The barrel of a hydraulic cylinder screws into its head. It is then backed off by up to a turn, so that a valve on its far end points upward. Something must lock it in that position.

- Barrel thread: M82 × 2, of which 14 mm stands out behind the head's flat back face.
- A hose fitting with a 19 mm hexagon screws into the same face, its centre 65 mm from the barrel's axis. It must stay free to tighten.
- The head's own thread carries the oil's 80.8 kN. The lock has to take out the thread's play, so that the barrel neither turns nor works loose as the load reverses.
- It must be undone with a common hand tool after years outdoors.
- 200 a year.

A lock nut drawn against the head holds the barrel at any angle, which a pin or key would not. C45 is ample, because the main load stays in the head's thread.

The hose fitting limits the diameter. Its hexagon reaches to about 54 mm from the axis, so a 100 mm nut leaves nearly 4 mm. A hexagon nut of that size would have little metal at its flats. I keep the nut round and drill six holes of 8.5 mm, 5 mm deep, for a standard pin spanner. Six holes give a new grip every 60 degrees. The standard spanner for nuts of 95 to 100 mm has an 8 mm pin, which would not enter 6 mm holes. The nut is 12 mm long, which leaves 1.75 mm of metal on either side of each hole; at 10 mm long it would keep only 0.75 mm.

At 12 mm long it has six turns of thread and fits on the 14 mm available. It is turned from bar. The edge toward the head has only a 0.5 mm chamfer, which leaves a wide seat.

CAD program (build123d, mm):

```python
"""Barrel nut."""

from math import cos, radians, sin
from build123d import *

def polar(r, angle, about=(0, 0)):
    return about[0] + r * cos(radians(angle)), about[1] + r * sin(radians(angle))


def stepped(*steps):
    """Points (r, z) of a turned contour. Each step: diameter, from, to, and the chamfers at its two ends (negative in a bore)."""
    points = []
    for d, z0, z1, c0, c1 in steps:
        points += [(d / 2 - c0, z0), (d / 2, z0 + abs(c0)), (d / 2, z1 - abs(c1)), (d / 2 - c1, z1)]
    return list(dict.fromkeys(points))


BARREL_THREAD = 82
NUT_D, NUT_L, NUT_HOLE, NUT_HOLE_DEPTH = 100, 12, 8.5, 5  # holes for a pin spanner DIN 1810 B, which has an 8 mm pin at this diameter
NUT_HOLES = [((*polar(NUT_D / 2, a), -NUT_L / 2), (*polar(1, a), 0)) for a in range(0, 360, 60)]
NUT = stepped((NUT_D, -NUT_L, 0, 1, 0.5))


def half_section(contour):
    with BuildSketch(Plane.XZ, mode=Mode.PRIVATE) as section:
        Polygon((0, contour[0][1]), *contour, (0, contour[-1][1]), align=None)
    return section.sketch


with BuildPart() as nut:
    revolve(half_section(NUT), Axis.Z)
    Hole(BARREL_THREAD / 2)
    with Locations(*[Plane(at, z_dir=out) for at, out in NUT_HOLES]):
        Hole(NUT_HOLE / 2, NUT_HOLE_DEPTH)

result = nut.part
```
